- Lower half of the gear block in an eight-channel decapper; 1,000 a year.
- Datum: block centre, underside z = 0, rear +Y.
- Eight spindles on y = 0, 9 mm apart. Bearings: 7 mm, flanges 8.1 × 0.8 mm facing up.
- Eight pinions at the same x, y = −8 and +8 in turn. Bushes: 6 mm, seats 3 mm long, flanges 7 mm.
- Gears are 8.8 mm across. The flat upper half, 88 mm long, starts at z = 10; gears and flanges need 7 mm below it.
- Two 6 mm guide bushes at x = ±40, y = 0.
- Housing bosses, 6.4 mm across, meet it from the front at x = ±47.8, y = −8, z = 5.
- M2.5 screws enter the rear, y = 14, z = 5, at x = ±40, −13.5 and 4.5.
- Tooth force 45 N per pair.
- Room: x ±51.5, front y = −17.

Gear centres must stay 8 mm apart in both halves, so all the seats of a half are machined together. The part is milled from 6061-T6 bar, with pocket, seats and ears cut in one set-up.

The body is 88 × 28 × 10 mm. A 7 mm pocket follows the gears with 0.4 mm around their tips and leaves a 3 mm floor for the bearings and bushes. The pocket's thinnest outer wall is 1.2 mm. Between neighbouring bearing seats 2 mm remain.

Two ears, 4 mm thick, reach out to the housing's bosses. In front of them the block's ends step in by 1 mm: the 1.5 mm radius at each ear's root then ends at x = 44.5, just clear of the boss at 44.6.

Two dowels, set diagonally near the ends, align the upper half, and four screws pass up into it. The two inner rear threads lie where the pinions are in the front row, so they stop short of the pocket.

The part in CadQuery (millimetres):

```python
"""Manifold lower."""

import math

import cadquery as cq

PITCH = 9
CHANNELS = 8
SPINDLE_X = [(i - (CHANNELS - 1) / 2) * PITCH for i in range(CHANNELS)]
MODULE = 0.4
TEETH = 20
ROW_Y = MODULE * TEETH  # centre distance of each 1:1 pair
MOTOR_XY = [(x, ROW_Y if i % 2 else -ROW_Y) for i, x in enumerate(SPINDLE_X)]
MANIFOLD, MANIFOLD_CORNER = (88, 28), 1.5
LOWER_HEIGHT = 10
POCKET_DEPTH, POCKET_WIDTH = 7, 9.6
BEARING_SEAT = 6.99  # 7 N7
BUSH_D = 6
STACK_SCREWS = [(s * x, s * 11) for s in (1, -1) for x in (20, -34)]
DOWELS = [(40, -5.5), (-40, 5.5)]
DOWEL_D = 2.5
DOWEL_TIGHT = DOWEL_D - 0.02
SCREW_D, SCREW_CORE, SCREW_CLEAR, SIDE_THREAD, SIDE_DRILL = 2.5, 2.05, 2.7, 4.8, 6.2
SIDE_SCREW_X = 40
CRADLE_SCREW_X = (SPINDLE_X[2], SPINDLE_X[4])
EAR_X, EAR_END, EAR_Y = 47.8, 50.5, (-8, -4)
EAR_RELIEF = 1  # the ends step in before the ears, so that the radius at each root clears the front shell's boss
LEAD_IN = 0.3
SHAFT_X = 40
SIDES = (-1, 1)


def side_thread():
    """A blind M2.5 hole, from y = 0 down."""
    profile = [(0, 0), (SCREW_D, 0), (SCREW_D, -SIDE_THREAD), (SCREW_CORE, -SIDE_THREAD), (SCREW_CORE, 0.4 - SIDE_DRILL), (0, -SIDE_DRILL)]
    return cq.Workplane("XY").polyline([(d / 2, y) for d, y in profile]).close().revolve(360, (0, 0, 0), (0, 1, 0))


def manifold_bores(screw_d, dowel_d):
    """The holes that both halves share: diameter, places."""
    return [(BEARING_SEAT, [(x, 0) for x in SPINDLE_X]), (BUSH_D, MOTOR_XY + [(s * SHAFT_X, 0) for s in SIDES]), (screw_d, STACK_SCREWS), (dowel_d, DOWELS)]


def gear_pocket():
    """One row of lobes along each side; the second is the first turned half round."""
    r = POCKET_WIDTH / 2
    end = SPINDLE_X[0]
    c = r * math.sqrt(0.5)
    pocket = cq.Workplane("XY", origin=(0, 0, LOWER_HEIGHT - POCKET_DEPTH)).moveTo(end - r, 0)
    for s in (1, -1):
        pocket = pocket.threePointArc((s * (end - c), s * c), (s * end, s * r))
        for x in SPINDLE_X[1::2]:
            pocket = (
                pocket.lineTo(s * (x - r), s * r)
                .lineTo(s * (x - r), s * ROW_Y)
                .threePointArc((s * x, s * (ROW_Y + r)), (s * (x + r), s * ROW_Y))
                .lineTo(s * (x + r), s * r)
            )
        pocket = pocket.lineTo(s * (r - end), 0)
    return pocket.close().extrude(POCKET_DEPTH)


half_x, half_y = MANIFOLD[0] / 2, MANIFOLD[1] / 2
right = [
    (half_x - EAR_RELIEF, -half_y),
    (half_x - EAR_RELIEF, EAR_Y[0]),
    (EAR_END, EAR_Y[0]),
    (EAR_END, EAR_Y[1]),
    (half_x, EAR_Y[1]),
    (half_x, half_y),
]
half = (
    cq.Workplane("XY")
    .polyline(right + [(-x, y) for x, y in reversed(right)])
    .close()
    .extrude(LOWER_HEIGHT)
    .edges("|Z")
    .fillet(MANIFOLD_CORNER)
)
for d, places in manifold_bores(SCREW_CLEAR, DOWEL_TIGHT):
    half = half.cut(cq.Workplane("XY").pushPoints(places).circle(d / 2).extrude(LOWER_HEIGHT))
half = half.cut(gear_pocket())

# The mouths of the upright bearing and bush bores
half = (
    half.edges("%CIRCLE")
    .filter(lambda e: e.IsClosed() and round(2 * e.radius(), 2) in (BEARING_SEAT, BUSH_D))
    .chamfer(LEAD_IN)
)

half = half.cut(
    cq.Workplane("XZ")
    .pushPoints([(s * EAR_X, LOWER_HEIGHT / 2) for s in SIDES])
    .circle(SCREW_CLEAR / 2)
    .extrude(MANIFOLD[1])
)
for x in (-SIDE_SCREW_X, SIDE_SCREW_X, *CRADLE_SCREW_X):
    half = half.cut(side_thread().translate((x, MANIFOLD[1] / 2, LOWER_HEIGHT / 2)))

result = half
```
